- Closes the oil room of a vacuum pump from below. It comes off at service while the pump hangs on its chamber.
- Datum: the seat in the base, facing down.
- Recess: Ø64.5, 4 mm deep; the cover must not stand out of it.
- Oil room: Ø45 bore above the seat. Round its mouth a groove, 1.5 mm deep and out to Ø50.2, holds a 45 × 2 O-ring.
- Threads: four M3 at radius 28 mm, 90° apart.
- Oil cup: stands on the cover 2 mm above the seat. Under it is a rib, 20 × 1.2 mm and 3 mm deep, which must be kept from turning.
- Base rim: has one notch, 8 mm wide, for a screwdriver, as the O-ring may stick.
- Air pressure outside, vacuum inside.
- 2,000 a year.

Two faces matter here: the one that meets the O-ring and the one that carries the oil cup. Both are turned, in 6061-T6, together with the Ø44.8 spigot that centres the cover in the oil room.

The plate is 3.5 mm thick and lies 0.5 mm inside the recess. The four countersunk screws sit outside the O-ring, so their holes need no seal.

The spigot stands up 2 mm to meet the cup. A slot in it, 24 × 5 mm and 3.3 mm deep, takes the cup's rib and keeps it from turning. That leaves 2.2 mm of metal. Even if the whole plate were so thin, air pressure would cause only 1.24 × 0.1 × 25.1²/2.2² = 16 MPa.

The upper edge of the rim is stepped back by 1.2 mm all round. A screwdriver pushed through the base's notch gets behind this step and levers the cover down, whichever way round it was fitted.

The part in FreeCAD (millimetres):

```python
"""Bottom cover, the pump above it. Its underside is at z = 0, so the base's seat is at z = 3.5.

COVER_Z and OIL_Z are heights above the underside of the base.
"""

from math import cos, radians, sin

import FreeCAD as App
import Part
from FreeCAD import Vector

M3_CLEAR = 3.4
M3_SINK = 6.8
OIL_Z = 6
OIL_R = 22.5
RIB_SLOT = (24, 5, 3.3)
COVER_Z = 0.5
COVER_T = 3.5
COVER_R = 32
COVER_SCREW_R = 28
COVER_SCREWS = 4
PRY_STEP = 1.2
CHAMFER = 0.3


def polar(r, angle, z=0):
    return Vector(r * cos(radians(angle)), r * sin(radians(angle)), z)


def turned(profile):
    """The solid turned about Z from a list of (radius, z) corners."""
    points = [Vector(r, 0, z) for r, z in profile]
    face = Part.Face(Part.makePolygon(points + points[:1]))
    return face.revolve(Vector(0, 0, 0), Vector(0, 0, 1), 360)


def slot(length, width, z):
    """A face with round ends, centred on Z, its length along X."""
    x, r = (length - width) / 2, width / 2
    return Part.Face(Part.Wire([
        Part.LineSegment(Vector(-x, -r, z), Vector(x, -r, z)).toShape(),
        Part.Arc(Vector(x, -r, z), Vector(x + r, 0, z), Vector(x, r, z)).toShape(),
        Part.LineSegment(Vector(x, r, z), Vector(-x, r, z)).toShape(),
        Part.Arc(Vector(-x, r, z), Vector(-x - r, 0, z), Vector(-x, -r, z)).toShape(),
    ]))


COVER_HOLES = [polar(COVER_SCREW_R, k * 360 / COVER_SCREWS) for k in range(COVER_SCREWS)]
COVER = [(0, 0), (COVER_R - CHAMFER, 0), (COVER_R, CHAMFER),
         (COVER_R, COVER_T - PRY_STEP), (COVER_R - PRY_STEP, COVER_T - PRY_STEP), (COVER_R - PRY_STEP, COVER_T),
         (OIL_R - 0.1, COVER_T), (OIL_R - 0.1, OIL_Z - COVER_Z - CHAMFER),
         (OIL_R - 0.1 - CHAMFER, OIL_Z - COVER_Z), (0, OIL_Z - COVER_Z)]

cover = turned(COVER)
for p in COVER_HOLES:
    cover = cover.cut(Part.makeCylinder(M3_CLEAR / 2, OIL_Z, p))
    # 90 degree countersink, open at the bottom
    cover = cover.cut(Part.makeCone(M3_SINK / 2, M3_CLEAR / 2, (M3_SINK - M3_CLEAR) / 2, p))

# takes the oil cup's rib, and keeps the cup from turning
rib_slot = slot(*RIB_SLOT[:2], OIL_Z - COVER_Z).extrude(Vector(0, 0, -RIB_SLOT[2]))
cover = cover.cut(rib_slot)

result = cover.removeSplitter()
Part.show(result)
```
